- The door's job: shut the front of a 12 kV cable compartment, and let the operator see the earthing switch's flag.
- Datum: x from the cabinet's middle, y rearward from the posts' face, z from the floor.
- Opening: x ±328, from z 40 up to a strip whose lower edge is at z 705. The door's rim rests on the posts at y 0.
- Hinges: the leaves lie on the door's left side at x −365, with M5 threads at y −9 and z 127, 141, 617 and 631.
- Two quarter-turn locks at x 356, z 160 and 562: bodies 22 mm with 20 mm flats.
- Glass 300 x 194 x 10 mm lies behind the door, centred on x 7.5, z 533. Its four M5 studs stand 320 x 214 apart.
- An internal arc presses the glass outward.
- IP4X; 600 a year.

The leaf is a pan of 2 mm cold-rolled steel, 745 x 693 x 25 mm, punched, folded and powder coated. It overlaps the opening by 37 mm at the hinges, 52 mm at the locks, 20 mm below and 8 mm above. The 25 mm rim gives the leaf its stiffness and takes the hinge screws in 5.5 mm holes. Its corners are closed except for small openings where the bends meet, to be sealed for IP4X.

The window is the weak place, because arc pressure would push the glass out of a plain cut-out. So the sheet stays in front of the pane as a lattice: 85 square holes of 18.5 mm, set on their corners at 31.5 mm pitch. Webs 3.8 mm wide remain between them, and the glass bears on these while the operator looks through.

The lock holes copy the bodies' flats with 0.3 mm of play, so the locks can't turn in the sheet.

CAD program (CadQuery, mm):

```python
"""Cable door, lying on its front face.

x runs to the left from the leaf's middle (the cabinet's x 7.5), y up from its lower edge (z 20), z rearward from its front (y -25).
"""

import math
import cadquery as cq

CLEAR = {5: 5.5}  # clearance hole by thread
T = 2
DOOR_LEFT, DOOR_RIGHT, DOOR_DEPTH = -365, 380, 25
DOOR_X = (DOOR_LEFT + DOOR_RIGHT) / 2
DOORS = {  # lower and upper edge, hinges, locks, middle of the window
    "cable": (20, 713, (120, 610), (160, 562), 533),
}
HINGE_OFF = 18
LOCK_X, LOCK_D, LOCK_BODY, LOCK_FLATS = 356, 28, 22, 20
FRAME_W = 342
FRAME_H = 236
STUD_EDGE = 11
LATTICE_PITCH, LATTICE_HOLE, LATTICE_COLUMNS, LATTICE_ROWS = 31.5, 18.5, 9, 10


def channel(width, span, t, depth):
    """A sheet on z = 0 with a flange turned up along both sides; the inside radius is one thickness."""
    inside = (
        cq.Workplane("XY", origin=(0, 0, t))
        .box(width - 2 * t, span, depth, centered=(True, True, False))
        .edges("|Y and <Z")
        .fillet(t)
    )
    return (
        cq.Workplane("XY")
        .box(width, span, depth, centered=(True, True, False))
        .edges("|Y and <Z")
        .fillet(2 * t)
        .cut(inside)
    )


def tray(half, length, t, depth):
    """A pan with four whole flanges that overlap at the corners."""
    bend = 2 * t
    sides = channel(2 * half, length - 2 * bend, t, depth)
    ends = channel(length, 2 * (half - bend), t, depth).rotate((0, 0, 0), (0, 0, 1), 90)
    upright = cq.Workplane("XY", origin=(0, 0, bend))
    side_tabs = upright.rarray(2 * half - t, length - bend, 2, 2).rect(t, bend).extrude(depth - bend)
    end_tabs = (
        upright.rarray(2 * half - t - 0.5 - bend, length - t, 2, 2)
        .rect(bend - t - 0.5, t)
        .extrude(depth - bend)
    )
    return sides.union(ends).union(side_tabs).union(end_tabs).translate((0, length / 2, 0))


def door_leaf(door):
    """A pan with holes for its hinges and locks, and the lattice that backs its window against an arc."""
    z0, z1, hinges, locks, window = DOORS[door]
    half = (DOOR_RIGHT - DOOR_LEFT) / 2
    leaf = tray(half, z1 - z0, T, DOOR_DEPTH)

    screws = [(z - z0 + dz, DOOR_DEPTH - HINGE_OFF + 9) for z in hinges for dz in (7, 21)]
    leaf = leaf.cut(
        cq.Workplane("YZ", origin=(half - T, 0, 0)).pushPoints(screws).circle(CLEAR[5] / 2).extrude(10)
    )

    leaf = leaf.cut(lock_section(0.3, [(DOOR_X - LOCK_X, z - z0) for z in locks]))

    middle = cq.Workplane("XY", origin=(0, window - z0, 0))
    counts = [LATTICE_COLUMNS - row % 2 for row in range(LATTICE_ROWS)]
    mesh = [
        ((k - (n - 1) / 2) * LATTICE_PITCH, (row - (LATTICE_ROWS - 1) / 2) * LATTICE_PITCH / 2)
        for row, n in enumerate(counts)
        for k in range(n)
    ]
    lattice = (
        middle.pushPoints(mesh)
        .polygon(4, LATTICE_HOLE * math.sqrt(2))
        .extrude(10)
        .edges("|Z")
        .fillet(1)
    )
    studs = (
        middle.rarray(FRAME_W - 2 * STUD_EDGE, FRAME_H - 2 * STUD_EDGE, 2, 2)
        .circle(5 / 2)
        .extrude(10)
    )
    return leaf.cut(lattice).cut(studs)


def lock_section(play, places):
    """Round holes with two flats, through the sheet."""
    sheet = cq.Workplane("XY").pushPoints(places)
    flats = sheet.rect(LOCK_FLATS + play, LOCK_D).extrude(T)
    return sheet.circle((LOCK_BODY + play) / 2).extrude(T).intersect(flats)


result = door_leaf("cable")
```
